Food packs, 210 long, 130 wide, 35 high and up to 1 kg, ride down a ramp in two lanes, and each lane needs a low wall on its inner side to keep them from wandering. The wall stands on a steel bed whose top, from the lower end, is level for 640 mm, rises 200 at 10° and is level again to 2,490, with bends of 299 radius at the foot and 301 at the head; the packs' running surface lies 11 above the bed, and at both ends the wall continues rails that are 43.5 high. A pack leans on it with about 10 N. Everything is hosed down; 40 walls are needed each year.

The ramp bends only in the plane of the wall, so the wall can be cut flat to its final shape. It needs neither folding nor rolling. I laser-cut it from 2 mm 304 in one piece, about 2,490 x 244 overall, which avoids joints that could catch a pack.

The lower edge follows the top of the bed, bends included, so it can be welded down without gaps. The upper edge runs parallel, 43.5 higher, to meet the rails at both ends. That leaves 32.5 above the running surface, nearly the full height of a pack.

The load hardly matters. Over one pack's length of 210, 10 N at the top edge gives 435 N mm / 140 mm³ = 3 MPa at the root. There are no holes or ledges to hold dirt.

The model, in FreeCAD:

```python
"""Ramp rail."""

import FreeCAD as App
import Part
from FreeCAD import Vector
from math import hypot, radians, tan

X = Vector(1, 0, 0)
Z = Vector(0, 0, 1)
SKIN = 2
BED_T = 2
BELT_BED = 932.5
INFEED_TOP = 970
TREAD_T = 6
INFEED_BED = BELT_BED - TREAD_T
CURVE_Y = 1410
RETURN_Y, RAMP_Y, RAMP_ANGLE, RAMP_RISE, RAMP_R = 3900, 2050, 10, 200, 300


def ribbon(start, heading, moves, width):
    """A band of even width along a line; a move is a length, or (degrees to the left, radius of the middle)."""
    here, right, left = Vector(*start), [], []
    for move in moves:
        way = App.Rotation(Z, heading).multVec(X)
        side = Z.cross(way) * (width / 2)
        if isinstance(move, tuple):
            angle, radius = move
            centre = here + Z.cross(way) * (radius if angle > 0 else -radius)
            rims = [[centre + App.Rotation(Z, angle * k / 2).multVec(p - centre) for k in range(3)] for p in (here - side, here + side)]
            heading += angle
        else:
            rims = [[p, p + way * move] for p in (here - side, here + side)]
        here = (rims[0][-1] + rims[1][-1]) * 0.5
        right = right + [rims[0]]
        left = [rims[1][::-1]] + left
    outline = right + [[right[-1][-1], left[0][0]]] + left + [[left[-1][-1], right[0][0]]]
    edges = [(Part.Arc(*p) if len(p) == 3 else Part.LineSegment(*p)).toShape() for p in outline]
    return Part.Face(Part.Wire(edges))


RAMP_RUN, RAMP_EASE = RAMP_RISE / tan(radians(RAMP_ANGLE)), RAMP_R * tan(radians(RAMP_ANGLE / 2))


def ramp_moves(lift=0):
    """The ramp's line, or one that runs lift above it."""
    return [RAMP_Y - CURVE_Y - RAMP_EASE, (RAMP_ANGLE, RAMP_R - lift), hypot(RAMP_RUN, RAMP_RISE) - 2 * RAMP_EASE, (-RAMP_ANGLE, RAMP_R + lift), RETURN_Y - RAMP_Y - RAMP_RUN - RAMP_EASE]


high = INFEED_TOP - INFEED_BED

result = ribbon((0, high / 2, 0), 0, ramp_moves((high + BED_T) / 2), high).extrude(Z * SKIN)
Part.show(result)
```
